Two of these in each camera, 40,000 a year, fix the feet of leaf springs inside the camera's back. Each joins a 0.3 mm spring foot to a 0.61 mm steel panel; both have 1.55 mm holes, and the panel's is countersunk at 90 degrees, 0.35 mm deep, on the outside, where leather is glued over it and must lie flat. The spring's own thrust presses its foot on the panel, so the joint sees no more than about 5 N sideways, and the film's backing paper runs 2.2 mm beyond the foot. The film's pressure plate lies 1.48 mm beyond the foot, but its edge ends 3 mm short of the rivet's axis.

Leather shows any bump, so the outer head must end flush. It is a 90 degree cone, 2.2 mm across and 0.35 mm deep, which fills the panel's countersink.

The shank is 1.5 mm, 0.05 under the holes. At 5 N its shear is 5 / 1.77 mm² = 3 MPa, so strength decides nothing here; a size that can be headed and set does.

From flush head to spring foot the rivet grips 0.61 + 0.3 = 0.91 mm. The tail is set to a low head 2.4 mm wide and only 0.25 mm high, which leaves 2.2 - 0.25 = 1.95 mm to the backing paper. The pressure plate ends 3 - 1.2 = 1.8 mm to the side of this head, so it neither touches the tail nor covers it when it is set.

Soft cold-heading steel C10C, headed from wire and nickel plated, upsets without cracking and wastes no metal.

The model, in OpenSCAD:

```openscad
// Leaf rivet.

$fn = 96;

THIN = 0.61;
LEAF = 0.3;
HEAD = 0.25; // height of a rivet's head
LEAF_SINK = 0.35;
TAIL_D = 1.5;

// The section of a pin whose tail is set behind a sheet, as [diameter, z].
function staked(tail, grip, section) = concat(
    [
        [0, -grip - HEAD],
        [tail + 0.6, -grip - HEAD],
        [tail + 0.9, -grip],
        [tail, -grip],
        [tail, 0]
    ],
    section
);

LEAF_RIVET_SECTION = staked(
    TAIL_D,
    THIN + LEAF - LEAF_SINK,
    [[TAIL_D + 2 * LEAF_SINK, LEAF_SINK], [0, LEAF_SINK]]
);

module leaf_rivet() {
    rotate_extrude()
        polygon([for (p = LEAF_RIVET_SECTION) [p[0] / 2, p[1]]]);
}

leaf_rivet();
```
